Requirements for the middle deck plate of a shuttle that lifts 1,500 kg pallets, in mm from its centre:

- It lies on two beams, x ±435 to ±455, with tapped M4 holes at x ±445, y -283 and 274.
- Its top must be level with the side bars, 4 above the beams. The bars begin at y ±372.
- Load: 5.2 kN, spread along 1,000 mm of x.
- Two ribs, 8 wide and up to 18 deep, are welded underneath at y ±196, from x -410 to 410.
- When the deck is down, end walls at x ±413–425 reach to 8 below the beams' tops. They have slots at y ±289–301, 22 deep from the beams' tops.
- It comes off from above for battery changes and must not go back the wrong way round.
- 300 a year.

The panel spans 870 mm between the beams, and 5.2 N/mm over that length makes about 490 N·m. The height is fixed, so the sheet is 4 mm thick and gets its stiffness from edges folded down.

The flanges on the long sides are 24 mm deep over the top. They pass into the end walls' slots with 2 mm left below. Together with the ribs, they keep the stress near 150 MPa at mid-span and near 190 MPa at the inner end of the notch described below. S235 yields at 235.

The plate measures 916 x 596 mm. Its front edge has a notch, 326 mm long and 90 mm deep, left of the middle. The flange there is 34 mm deep, to make up for the lost width. Round reliefs end its bend.

Laser cutting and four folds need no special tools. Four countersunk M4 screws hold the panel, and their unequal distances allow only one position.

The part in build123d (millimetres):

```python
"""Centre panel."""

from build123d import *

CLEAR = {3: 3.4, 4: 4.5, 5: 5.5, 6: 6.6, 8: 9, 10: 11}
DECK_T, DECK_BEND = 4, 4
SLIT = 4
PANEL_X, PANEL_Y, PANEL_FLANGE, NOTCH_X, NOTCH_Y, NOTCH_FLANGE = 458, 298, 24, (-378, -52), -208, 34
PANEL_SCREW_Y = (-283, 274)  # unequal, so that the panel goes on one way only
BEAM_X = 435
BEAM_T = 20
POST_X = BEAM_X + BEAM_T / 2
SIDES = (-1, 1)
Z = Vector(0, 0, 1)


def fold(start, end, angle, t, radius, flap):
    """The bend and the flap on an edge of a sheet that lies on z = 0. The flap is to the right of the edge, and is sketched along it and outward."""
    start, end = Vector(start), Vector(end)
    along = (end - start).normalized()
    hinge = Axis(start + Z * (t + radius), -along) if angle > 0 else Axis(start - Z * radius, along)
    with BuildPart() as leaf:
        extrude(Plane(start + Z * t, x_dir=along, z_dir=-Z) * flap, amount=t, dir=-Z)
    with BuildPart() as p:
        with BuildSketch(Plane(start, x_dir=along, z_dir=along.cross(Z))):
            Rectangle((end - start).length, t, align=Align.MIN)
        revolve(axis=hinge, revolution_arc=abs(angle))
        add(leaf.part.rotate(hinge, abs(angle)))
    return p.part


def flap(length, width, holes=(), d=0):
    with BuildSketch() as s:
        Rectangle(length, width, align=Align.MIN)
        if holes:
            with Locations(*holes):
                Circle(d / 2, mode=Mode.SUBTRACT)
    return s.sketch


bend = DECK_T + DECK_BEND
y, notch, end, (left, right) = PANEL_Y - bend, NOTCH_Y + bend, BEAM_X - 2, NOTCH_X
with BuildPart() as p:
    with BuildSketch():
        Rectangle(2 * PANEL_X, 2 * y)
        with Locations((left, -y)):
            Rectangle(right - left, notch + y, align=Align.MIN, mode=Mode.SUBTRACT)
        with Locations((left + SLIT / 2, notch), (right - SLIT / 2, notch)):
            Circle(SLIT / 2, mode=Mode.SUBTRACT)  # bend reliefs
    extrude(amount=DECK_T)
    with Locations(*((s * POST_X, v, DECK_T) for s in SIDES for v in PANEL_SCREW_Y)):
        CounterSinkHole(CLEAR[4] / 2, 2.24 * 4 / 2, counter_sink_angle=90)
    for a, b, height in (((end, y), (-end, y), PANEL_FLANGE), ((-end, -y), (left, -y), PANEL_FLANGE), ((right, -y), (end, -y), PANEL_FLANGE), ((left + SLIT, notch), (right - SLIT, notch), NOTCH_FLANGE)):
        add(fold(a, b, -90, DECK_T, DECK_BEND, flap(abs(b[0] - a[0]), height - bend)))

result = p.part
```
